When a two-wheeled robot is switched off it tips forward about its axle. Your piece catches it, through a felt disc 16 mm across and 5 mm thick that sticks to it.

The datum is on the underside of the robot's deck, x forward, z up. The deck is 7 mm thick there, with two 3.4 mm holes for M3 screws at (0, ±10) and, between them, a 12 mm square opening centred 3 mm behind the datum. The axle lies 38 mm behind and 18 mm below the datum, and the wheels are 63 mm in diameter. The felt should meet the floor at between 40 and 55 degrees of lean, as squarely as possible.

A flange of the motor housing ends 8 mm behind the datum. Expect a peak of about 50 N at each landing, many times a day, partly as a sideways scrub on the felt. Twenty a year, for indoor use.

To land squarely, the felt's face has to tilt about as far as the robot leans. The piece ends in a disc tilted 45 degrees, centred 2 mm ahead of the screws and 12.5 mm below the deck. With the felt on, it touches down at 47 degrees.

The landing force runs back and up through a short neck. Its line passes about 6 mm from the middle of the neck's root, and 50 × 6 = 300 N mm on a 10.8 × 13 mm section is 1.2 MPa. The neck starts 13 mm wide at the plate, which leaves room for a 7 mm washer and nut on each side.

The disc is 19.5 mm across, with a recess 1 mm deep for the felt. Its rim takes the sideways scrub, which would otherwise peel the adhesive. The plate is 11 × 28 mm and 2.4 mm thick. The piece is printed solid in PETG on this plate, with supports under the flare of the disc.

The part in FreeCAD (millimetres):

```python
"""Lean stop."""

from math import cos, radians, sin

import FreeCAD as App
import Part
from FreeCAD import Vector

M3_CLEAR = 3.4
WASHER_D = 7
BRACKET_Y = 10
STOP_PLATE, STOP_PLATE_T, STOP_PLATE_X = (11, 28), 2.4, -0.5
STOP_DISC_AT, STOP_DISC_D, STOP_DISC_T, STOP_TILT = Vector(2, 0, -12.5), 19.5, 2, 45
STOP_WAIST_AT, STOP_WAIST = Vector(-0.8, 0, -7), (11.5, 8.5)
FELT_D = 16
FELT_SEAT = 1  # a recess takes the shear of a landing
STOP_FACE_DIR = Vector(sin(radians(STOP_TILT)), 0, -cos(radians(STOP_TILT)))


def rounded_rectangle(width, height, radius, center, tilt=0):
    """Wire of a rounded rectangle about center, its +x side raised by tilt degrees."""
    x, y = width / 2 - radius, height / 2 - radius
    up = Vector(0, 0, 1)
    wire = Part.Wire([
        Part.makeCircle(radius, Vector(x, y, 0), up, 0, 90),
        Part.makeLine(Vector(x, y + radius, 0), Vector(-x, y + radius, 0)),
        Part.makeCircle(radius, Vector(-x, y, 0), up, 90, 180),
        Part.makeLine(Vector(-x - radius, y, 0), Vector(-x - radius, -y, 0)),
        Part.makeCircle(radius, Vector(-x, -y, 0), up, 180, 270),
        Part.makeLine(Vector(-x, -y - radius, 0), Vector(x, -y - radius, 0)),
        Part.makeCircle(radius, Vector(x, -y, 0), up, 270, 360),
        Part.makeLine(Vector(x + radius, -y, 0), Vector(x + radius, y, 0)),
    ])
    wire.Placement = App.Placement(center, App.Rotation(Vector(0, 1, 0), -tilt))
    return wire


neck = Part.makeLoft([
    rounded_rectangle(STOP_PLATE[0] - 0.2, 2 * BRACKET_Y - WASHER_D, 1, Vector(STOP_PLATE_X, 0, -STOP_PLATE_T)),
    rounded_rectangle(*STOP_WAIST, 1.5, STOP_WAIST_AT, STOP_TILT / 2),
    rounded_rectangle(STOP_DISC_D - 0.6, STOP_DISC_D - 0.6, STOP_DISC_D / 2 - 0.6, STOP_DISC_AT, STOP_TILT),
], True, False)

disc = Part.makeCylinder(STOP_DISC_D / 2, STOP_DISC_T, STOP_DISC_AT, STOP_FACE_DIR)
felt_at = STOP_DISC_AT + STOP_FACE_DIR * (STOP_DISC_T - FELT_SEAT)
disc = disc.cut(Part.makeCylinder(FELT_D / 2, FELT_SEAT + 1, felt_at, STOP_FACE_DIR))

plate = Part.Face(rounded_rectangle(*STOP_PLATE, 4, Vector(STOP_PLATE_X, 0, -STOP_PLATE_T)))
plate = plate.extrude(Vector(0, 0, STOP_PLATE_T))
for y in (BRACKET_Y, -BRACKET_Y):
    plate = plate.cut(Part.makeCylinder(M3_CLEAR / 2, STOP_PLATE_T + 2, Vector(0, y, -STOP_PLATE_T - 1)))

result = neck.fuse(disc).fuse(plate).removeSplitter()
Part.show(result)
```
